The lower front wall of an industrial truck's chassis joins floor, bulkhead and body skin, and carries the bumper. Datum: truck centreline, y rearward from the nose, z from the ground.

- Floor plate: z 62 to 81. Its edge is an arc of 1,655.2 radius about (0, 1,660), then straights at 17.5°, corners of 45.2 radius, and flanks at x = ±605.2.
- Bulkhead: y 537.3 to 550, full width between the flanks.
- Body skin: 4.8 thick, stands on top at z = 230, its inner face in line with the floor's edge.
- Bumper brackets weld on outside: two in front at x = ±535, one on each flank at y = 330, all centred at z = 151. Pushing against a post at full traction puts 8.7 kN into the front two together.
- Leads to legs and bumper leave on both sides at y = 470, z = 115, in bundles up to 20 mm.
- Indoor floors, wet at docks. 300 a year.

The wall has to follow the floor's edge and take a bumper push well above it. One strip of 12.7 mm S355, cut flat and bent, does both and needs no press tool.

The inner face follows the floor's outline, so the floor plate locates the strip for welding. It is 168 high, from the floor's underside to the skin, and ends flush with the bulkhead's rear face at y = 550.

A post in line with one front bracket brings nearly all of the 8.7 kN there, at 70 above the floor plate, or 609 N m. Over a 200 mm wide strip that is 113 MPa, a third of yield, without counting the skin's help. At the thickness of the skin it would be about 800 MPa, far past yield.

The inner faces are in line, so the thicker wall stands 7.9 proud outside and gives the skin's weld a ledge. The corners bend to 45 inside, 3.6 times the thickness. A 25 mm hole on each side passes the leads. It is painted after welding.

The model, in build123d:

```python
"""Skirt."""

import math
from build123d import *

T5 = 4.76
T13 = 12.7
HALF, AXLE_Y, NOSE_ANGLE, CORNER_R = 610, 1660, 17.5, 50  # the nose is an arc about the middle of the load axle
BELLY = 62
LEG_TOP = 230
CAB_END = 550
X, Y, Z = Vector(1, 0, 0), Vector(0, 1, 0), Vector(0, 0, 1)


def corners(points, closed):
    """Each point of a line as (place, radius, way in, way out, signed turn)."""
    at = [Vector(p[0], p[1]) for p in points]
    for k, p in enumerate(points):
        before = (at[k] - at[k - 1]).normalized() if closed or k else None
        after = (at[(k + 1) % len(at)] - at[k]).normalized() if closed or k < len(at) - 1 else None
        before, after = after if before is None else before, before if after is None else after
        yield at[k], p[2] if len(p) > 2 else 0, before, after, math.atan2(before.cross(after).Z, before.dot(after))


def rounded(points, closed=True):
    """The lines and arcs through points (u, v) or (u, v, corner radius)."""
    stops = []
    for at, r, before, after, turn in corners(points, closed):
        leg = r * math.tan(abs(turn) / 2)
        stops.append((at - before * leg, at + after * leg, before))
    edges = []
    for k, (start, end, way) in enumerate(stops):
        if (end - start).length > 1e-6:
            edges.append(Edge.make_tangent_arc(start, way, end))
        following = stops[(k + 1) % len(stops)][0]
        if (closed or k < len(stops) - 1) and (following - end).length > 1e-6:
            edges.append(Edge.make_line(end, following))
    return edges


def inset(points, by, closed=False):
    """The parallel line, to the left."""
    moved = []
    for at, r, before, after, turn in corners(points, closed):
        way = (before + after).normalized()
        to = at + Vector(-way.Y, way.X) * (by / math.cos(turn / 2))
        moved.append((to.X, to.Y, r - math.copysign(1, turn) * by if r else 0))
    return moved


def band(points, t):
    """The section of a bent sheet that lies to the left of a line."""
    return [*points, *reversed(inset(points, t))]


def prism(way, at, length, points):
    """An outline in (y, z), (x, z) or (x, y), drawn out along X, Y or Z."""
    plane = Plane.YZ if way == X else Plane.XZ if way == Y else Plane.XY
    return Solid.extrude(Face(Wire(rounded(points))).moved(Location(way * at) * plane.location), way * length)


def slab(way, at, length, points, mode=Mode.ADD):
    add(prism(way, at, length, points), mode=mode)


def rods(places, way, d, length, mode=Mode.ADD):
    add([Solid.make_cylinder(d / 2, length, Plane(Vector(at), z_dir=way)) for at in places], mode=mode)


def bores(places, way, d, length):
    rods(places, way, d, length, Mode.SUBTRACT)


def nose_line(half, radius, angle, corner, end):
    """Down the left flank, round the nose and up the right flank."""
    apex = AXLE_Y - radius / math.cos(math.radians(angle))
    shoulder = apex + half * math.tan(math.radians(angle))
    return [(-half, end), (-half, shoulder, corner), (0, apex, radius), (half, shoulder, corner), (half, end)]


def body_line(end, by=0):
    return inset(nose_line(HALF, AXLE_Y, NOSE_ANGLE, CORNER_R, end), by)


with BuildPart() as p:
    slab(Z, BELLY, LEG_TOP - BELLY, band(body_line(CAB_END, T5 - T13), T13))
    bores([(-HALF - 10, 470, 115)], X, 25, 2 * HALF + 20)  # cables to the legs and the bumper

result = p.part
```
